- Ties two upright side plates together inside an instrument tower and carries its drive and electronics.
- Datum: shelf underside z = 0; x from the middle, y rearward.
- Plates: inner faces x = ±117.65; M3 screws at y = 140.5, z = 8.5 and 18. Each has a window, y = 97 to 118, sill at z = 0, for locating.
- NEMA 17 motor below, shaft up at (96, 107.5).
- Belt-idler slide on top: M3 at (-108, 107.5) and (-69, 107.5). Its 6 x 18 coil spring bears on the shelf at x = -80 with 19 N.
- Optical switch: M3 at (-94, 84 ± 9.5).
- Gas spring, M4, at (8, 108): 30 N upward.
- Upright circuit board, front face y = 78: M3 at x = -48 and 104, z = -65; x = -48 and 70, z = -9.
- Rear cover, inner face y = 146.8: M3 at (±55, z = 9).
- Passing through: a belt at (-111, 92), a flat cable at x = 60, two cables at (-107.5, 124.5) and (-68, 77), plugs already on.
- Lead clip, M4, at x = 32, z = -20, on a face at y = 120.5.
- Dry; 1,000 a year.

So many seats at right angles suit one folded blank: 1.52 mm steel, laser-cut, bent and zinc plated. A casting would need a tool and then machining on five sides.

The front edge folds down into an apron for the board, with its middle cut away. The rear edge and two side ears fold up, so the sheet is stiffened front and back against the gas spring. That spring bears on a 28 mm bridge left between two windows.

Prongs at each side enter the plates' windows with 0.15 mm of play and set the plates' position; the screws only hold. The sheet would give an M3 screw just three threads, so the threads are in clinched nuts and standoffs.

A tongue in the spring's window enters its coil and keeps it in line. The two cable holes are slit open to one side, so a cable goes in with its plug on. A small tab folded down carries the lead clip.

CAD program (CadQuery, mm):

```python
"""Drive shelf, drawn at its height in the tower: its underside lies at z = 163, not 0; x and y are the brief's."""

import math
import cadquery as cq

SIDES = (-1, 1)
GA16 = 1.52
GA18 = 1.21
M3_CLEAR = 3.4
CLINCH_HOLE = 4.2
LARGE_CLINCH_HOLE = 5.4
STUD_HOLE = 4
GAS_AT = (8, 108)
PLATE_OUT = 124
PLATE_T = 6.35
PLATE_FRONT = 70
PLATE_IN = PLATE_OUT - PLATE_T
REAR_Y = 148
REAR_IN = REAR_Y - GA18
BAND_SCREW = 12
TOWER_CLIP, PANEL_CLIP, TAB_Y, TAB_W = (32, 155), (68, 68), 122, 14  # the first clip is on this shelf's tab, the second on another part
CLIP_STUDS = [(TOWER_CLIP[0], TOWER_CLIP[1] - BAND_SCREW), (PANEL_CLIP[0], PANEL_CLIP[1] + BAND_SCREW)]
X_MOTOR_X = 96
X_BELT_Y = 107.5
SHELF_Z = 163
SHELF_SCREWS, SHELF_REAR_SCREWS = [(140.5, 171.5), (140.5, 181)], [(s * 55, 172) for s in SIDES]  # (y, z) in the side plates, then (x, z) in the rear cover
PLATE_WINDOW, PRONG_W, PRONG_PLAY = (97, 118, 189.5), 6.3, 0.15  # the shelf's prongs locate each plate by this window
SLIDE_SCREWS_X = (-108, -69)
SPRING_X = -98
SPRING_L = 18
SPRING_D = 6
X_HOME = (-94, 84)
SENSOR_PITCH = 19
MOTOR_PITCH = 31
MOTOR_PILOT = 22
MOTOR_HOLES = [(a * MOTOR_PITCH / 2, b * MOTOR_PITCH / 2) for a in SIDES for b in SIDES]
BOARD_AT = (28, 126)
BOARD_HOLES = [(-76, 28), (76, 28), (-76, -28), (42, -28)]
APRON = (-54, 110, 92)
RISER, HOME_WAY, GROMMET_HOLE = (-107.5, 124.5), (-68, 77), 8  # grommets in the drive shelf
BOARD_POSTS = [(BOARD_AT[0] + x, BOARD_AT[1] - y) for x, y in BOARD_HOLES]

t = GA16


def rect(x0, x1, y0, y1, r=0):
    """A rectangle between its edges, as thick as the sheet and at its height."""
    centre = ((x0 + x1) / 2, (y0 + y1) / 2, SHELF_Z)
    body = cq.Workplane("XY", origin=centre).rect(abs(x1 - x0), abs(y1 - y0)).extrude(t)
    return body.edges("|Z").fillet(r) if r else body


def circles(centres, d):
    return cq.Workplane("XY", origin=(0, 0, SHELF_Z)).pushPoints(centres).circle(d / 2).extrude(t)


def flange(a, b, length, way=1):
    """A leg bent up (or down, if way is -1) from the edge a-b of the shelf, which lies left of a-b."""
    dx, dy = b[0] - a[0], b[1] - a[1]
    plane = cq.Plane(origin=(b[0], b[1], SHELF_Z), xDir=(dy, -dx, 0), normal=(-dx, -dy, 0))
    k = math.sqrt(0.5)

    def p(out, rise):
        return (out, rise if way > 0 else t - rise)

    return (
        cq.Workplane(plane)
        .moveTo(*p(0, 0))
        .threePointArc(p(2 * t * k, 2 * t * (1 - k)), p(2 * t, 2 * t))
        .lineTo(*p(2 * t, 2 * t + length))
        .lineTo(*p(t, 2 * t + length))
        .lineTo(*p(t, 2 * t))
        .threePointArc(p(t * k, t * (2 - k)), p(0, t))
        .close()
        .extrude(math.dist(a, b))
    )


SLIDE_SCREWS, X_HOME_SCREWS = [(x, X_BELT_Y) for x in SLIDE_SCREWS_X], [(X_HOME[0], X_HOME[1] + s * SENSOR_PITCH / 2) for s in SIDES]

half, front, rear, (left, right, low) = PLATE_IN - 2 * t, PLATE_FRONT + 2 * t, REAR_IN - 2 * t, APRON
y0, y1, tray, ear = PLATE_WINDOW[0] + PRONG_PLAY, PLATE_WINDOW[1] - PRONG_PLAY, 134, REAR_IN - 0.8

shelf = (
    rect(-half, half, front, rear)
    .union(rect(-half, left - 2, PLATE_FRONT, front))
    .union(rect(100, half + 2.5, 86, tray - 2))
)
for x in (left - 1, right + 1):  # reliefs of the apron's bend
    shelf = shelf.cut(rect(x - 1, x + 1, PLATE_FRONT, front + 1))
shelf = shelf.cut(rect(right, half, front, front + 1)).cut(rect(half - 1, half + 3, tray - 2, tray))
for s in SIDES:
    shelf = shelf.union(rect(s * (half - 5), s * half, rear, ear))
    for y in (y0, y1 - PRONG_W):
        shelf = shelf.union(rect(s * 110, s * (PLATE_OUT - 2), y, y + PRONG_W, 1.5))

shelf = (
    shelf
    .cut(rect(-116, -104, PLATE_FRONT, 100.3))  # way for the link belt
    .cut(circles([RISER, HOME_WAY], GROMMET_HOLE))  # open at one side, so that a cable goes in with its plug on
    .cut(rect(-half, RISER[0], RISER[1] - 2.2, RISER[1] + 2.2))
    .cut(rect(HOME_WAY[0] - 2.2, HOME_WAY[0] + 2.2, PLATE_FRONT, HOME_WAY[1]))
    .cut(circles([(X_MOTOR_X, X_BELT_Y)], MOTOR_PILOT + 0.3))
    .cut(circles([(X_MOTOR_X + a, X_BELT_Y + b) for a, b in MOTOR_HOLES], M3_CLEAR))
)

# The spring's window, with a tongue that enters its coil at the end it bears on.
seat = SPRING_X + SPRING_L
shelf = (
    shelf
    .cut(rect(SPRING_X - 4, seat, X_BELT_Y - SPRING_D / 2 - 0.2, X_BELT_Y + SPRING_D / 2 + 0.2))
    .union(rect(seat - 1.5, seat + 1.5, X_BELT_Y - 1.5, X_BELT_Y + 1.5, 0.5))
)

shelf = (
    shelf
    .cut(rect(-45, GAS_AT[0] - 14, 92, 129, 5))
    .cut(rect(GAS_AT[0] + 14, 66, 92, TAB_Y, 2))  # way for the flat cable; the gas spring bears on the bridge between the two
    .cut(circles([GAS_AT], LARGE_CLINCH_HOLE))
    .cut(circles([*SLIDE_SCREWS, *X_HOME_SCREWS], CLINCH_HOLE))
)

x, z = CLIP_STUDS[0]
shelf = shelf.union(flange((x - TAB_W / 2, TAB_Y), (x + TAB_W / 2, TAB_Y), SHELF_Z - t - z + 6, -1))  # the tab carries the leads' clip
shelf = shelf.cut(cq.Workplane("XZ", origin=(x, TAB_Y - t, z)).circle(STUD_HOLE / 2).extrude(t))

for s in SIDES:
    shelf = shelf.union(flange(*[(s * half, tray), (s * half, ear)][::s], 20))
shelf = shelf.cut(cq.Workplane("YZ").pushPoints(SHELF_SCREWS).circle(CLINCH_HOLE / 2).extrude(PLATE_OUT, both=True))

shelf = shelf.union(flange((half - 7, rear), (7 - half, rear), 11.5))
shelf = shelf.cut(
    cq.Workplane("XZ", origin=(0, REAR_IN, 0)).pushPoints(SHELF_REAR_SCREWS).circle(CLINCH_HOLE / 2).extrude(t)
)

shelf = shelf.union(flange((left, front), (right, front), SHELF_Z - t - low, -1))  # the apron carries the main board
window_low, window_top = low + 13, SHELF_Z - 17
window = (
    cq.Workplane("XZ", origin=((left + right) / 2, PLATE_FRONT, (window_low + window_top) / 2))
    .rect(right - left - 26, window_top - window_low)
    .extrude(-t)
    .edges("|Y")
    .fillet(5)
)
posts = cq.Workplane("XZ", origin=(0, PLATE_FRONT, 0)).pushPoints(BOARD_POSTS).circle(CLINCH_HOLE / 2).extrude(-t)
shelf = shelf.cut(window).cut(posts)

result = shelf
```
